At the far end of each belt axis of a small gantry, the toothed belt turns round on this wheel. Heights count from the floor of the channel in which it lies.

- The belt is 15 mm wide and runs from height 2 to 17. Its tooth tips must run on a 10 mm radius, to keep the run parallel to the rails; its back is then at 12.3 mm.
- Two ball bearings 6 x 13 x 5 sit at heights 3.5 to 8.5 and 13.5 to 18.5. Their outer rings turn with the wheel.
- The fixed pin has a head 8 mm in diameter at heights 1 to 3.5.
- The holder's arm touches the upper inner ring at 18.5, and its upright stands 16 mm from the axis. The endless belt, 2.3 mm thick, is threaded between upright and wheel.
- The channel's walls are 15.5 mm from the axis.
- Load 350 N, 667 rpm. 1,200 a year.

The belt sets the outside: a plain drum of 20 mm diameter, 16 mm wide between flanges, so a 15 mm belt has 0.5 mm on each side. The flanges must rise above the belt's back at 12.3 mm, yet leave room to thread it past the holder. At 26 mm diameter they overtop it by 0.7 mm and leave 3 mm to the upright. They are 1 mm thick.

Inside, both bearings sit against a land 5 mm wide with an 11 mm bore, which fixes their spacing. Because the outer rings turn under a steady pull, their seats are 0.01 mm tight, so the rings can't creep. The lower seat runs on to the end face and makes room for the pin's head.

Between bearing and belt there are 3.5 mm of metal, plenty for 350 N. I turn it from aluminium bar. The second seat is bored after turning round in soft jaws, to keep both seats on one axis.

CAD program (CadQuery, mm):

```python
"""Idler."""

import cadquery as cq

BELT_TIP = 10
WHEEL_LOW, WHEEL_HIGH, FLANGE = 0.5, 18.5, 26
BEARING_OUTSIDE = 13
BEARING_WIDTH = 5
BEARING_LEVELS = (3.5, 13.5)

OUTER_SEAT = BEARING_OUTSIDE / 2 - 0.005
IDLER_PROFILE = [(OUTER_SEAT + 0.3, WHEEL_LOW), (FLANGE / 2, WHEEL_LOW), (FLANGE / 2, WHEEL_LOW + 1), (BELT_TIP, WHEEL_LOW + 1), (BELT_TIP, WHEEL_HIGH - 1), (FLANGE / 2, WHEEL_HIGH - 1),
                 (FLANGE / 2, WHEEL_HIGH), (OUTER_SEAT + 0.3, WHEEL_HIGH), (OUTER_SEAT, WHEEL_HIGH - 0.3), (OUTER_SEAT, BEARING_LEVELS[1]), (5.5, BEARING_LEVELS[1]),
                 (5.5, BEARING_LEVELS[0] + BEARING_WIDTH), (OUTER_SEAT, BEARING_LEVELS[0] + BEARING_WIDTH), (OUTER_SEAT, WHEEL_LOW + 0.3)]

result = cq.Workplane("XZ").polyline(IDLER_PROFILE).close().revolve(360, (0, 0, 0), (0, 1, 0))
```
